A plastic tub under a rinsing bowl catches leaks and surrounds the drive motor. This part is its back wall; 200 a year.

Datum: middle of the tub, its underside. "Right" is the machine's right.

- The side walls' inner faces are 122 mm out. The tub's floor is 6 mm thick. A frame rail lies 95 mm up.
- A straight 5 mm key to the motor's two screws crosses this wall at 27 mm right, 80 up, and 83 mm right, 59 up. A removable cover, with M4 screws at 11 and 113 mm right, 36 and 86 up, closes this access.
- If the drain blocks, 8 L/min must spill onto an outside lip, 114 mm wide, centred 62 mm right, its top 12 mm up. The motor starts 21 mm up.
- A float switch inside trips at 11 mm, before any spill. Its 2.9 mm screws are 3 and 15 mm left, 41 up.
- Two M20 cable sockets: 14 and 62 mm left, 78 up.

Water level governs the lower half of this wall, access the upper. It is routed from 6 mm polypropylene, 244 x 95 mm, and welds to the tub's sides and floor.

The overflow is a slot, 104 x 6 mm, that starts 12 mm up, level with the lip and 1 mm above the float switch's trip point. At 8 L/min it needs (133 / (0.6 × 6.2))² / (2 × 981) = 0.65 cm of head above its middle, so the water would stand almost 22 mm up and touch the motor's casing. The float switch has to stop the flow before that; to be tested. But water only spills when the switch has failed, so the wall as drawn fails here: the motor stands in about 0.5 mm of water, and in more once it has been slid down, by up to 6 mm, to tighten its belt. A larger slot is no cure. Even one of 110 x 9 mm, with 101 mm of straight edge, is a broad weir with the level lip behind it: the water runs (133 / (0.85 × 17 × 10.1))^(2/3) = 0.94 cm deep and stands 21.4 mm up.

Before the wall is made, the whole tub must hang 8 mm lower; 13 mm are free beneath it. This is asked of the tub's designer, with side walls and front 8 mm taller, and is still open; until it is settled, this wall keeps the brief's heights and the miss stands. Floor, float switch, slot and lip go down with it, and keep their heights above its underside. Rail, motor, sockets and the key's opening with its cover stay where they are in the machine, so the wall becomes 103 mm high and their heights on it grow by 8 mm. The motor then starts 29 mm up, 7.5 mm above the water, which is enough for the belt's 6 mm. This too is to be tested, with the float switch disabled and the motor unplugged.

The key's opening is 86 mm wide and runs from 27 mm up to the rail, so both screws are reached through one cut-out. Four 5 mm holes beside it take heat-set M4 inserts, because the cover comes off again and again.

Two 20.5 mm holes take the sockets, and two of 2.3 mm the float switch's tapping screws.

The model, in build123d, which still has the 95 mm high wall and the tub not yet lowered:

```python
"""Tub end."""

from build123d import *

TUBE = 25
THICK, THIN = 12, 6  # polypropylene sheet
DECK_TOP = 890
DECK_Z = DECK_TOP - THICK
TUB_HALF, TUB_Z = 128, 758
TUB_H = DECK_Z - TUBE - TUB_Z
HATCH_AT, HATCH_SIZE, HATCH_SCREW_Z, HATCH_W, HATCH_SILL = (62, 819), (114, 80), 25, 86, 785  # x and z, in the tub's back; it opens up to the cross rail, in line with the motor's clamp screws
OVERFLOW = (104, 6)
OVERFLOW_Z = 770
LEAK_SWITCH_X = -9
LEAK_SWITCH_LIFT = 1
LEAK_SWITCH_SCREWS = ((-6, 34), (6, 34))
TUB_SOCKET_X, TUB_SOCKET_Z = (-14, -62), 836  # power and control, high in the tub's back and under the cross rail
SOCKET_THREAD = 20
SADDLE_PILOT = 2.3
INSERT_HOLE = {3: 4, 4: 5}  # heat-set inserts M3 and M4
UP = (Align.CENTER, Align.CENTER, Align.MIN)
Y = Vector(0, 1, 0)
SIDES = (-1, 1)


def facing(point, axis, x_dir=None):
    """A place whose z points along axis."""
    return Plane(origin=point, z_dir=axis, x_dir=x_dir).location


def drill(d, depth, along, *mouths):
    with Locations(*[facing(m, along) for m in mouths]):
        Cylinder(d / 2, depth, align=UP, mode=Mode.SUBTRACT)


def rounded(width, height, radius, at=(0, 0), plane=Plane.XY):
    with BuildSketch(plane, mode=Mode.PRIVATE) as sketch:
        with Locations(at):
            RectangleRounded(width, height, radius)
    return sketch.sketch


HATCH_SCREWS = [(a * (HATCH_SIZE[0] / 2 - THIN), b * HATCH_SCREW_Z) for a in SIDES for b in SIDES]

x, z = HATCH_AT[0], HATCH_AT[1] - TUB_Z
with BuildPart() as wall:
    Box(2 * (TUB_HALF - THIN), THIN, TUB_H, align=UP)
    extrude(rounded(HATCH_W, TUB_H, 8, (x, HATCH_SILL - TUB_Z + TUB_H / 2), Plane.XZ), THIN, both=True, mode=Mode.SUBTRACT)
    with BuildSketch(Plane.XZ):
        with Locations((x, OVERFLOW_Z + OVERFLOW[1] / 2 - TUB_Z)):
            SlotOverall(*OVERFLOW)
    extrude(amount=THIN, both=True, mode=Mode.SUBTRACT)
    drill(SADDLE_PILOT, THIN, Y, *[(LEAK_SWITCH_X + u, -THIN / 2, THIN + LEAK_SWITCH_LIFT + v) for u, v in LEAK_SWITCH_SCREWS])
    drill(INSERT_HOLE[4], THIN, Y, *[(x + u, -THIN / 2, z + v) for u, v in HATCH_SCREWS])
    drill(SOCKET_THREAD + 0.5, THIN, Y, *[(u, -THIN / 2, TUB_SOCKET_Z - TUB_Z) for u in TUB_SOCKET_X])

result = wall.part
```
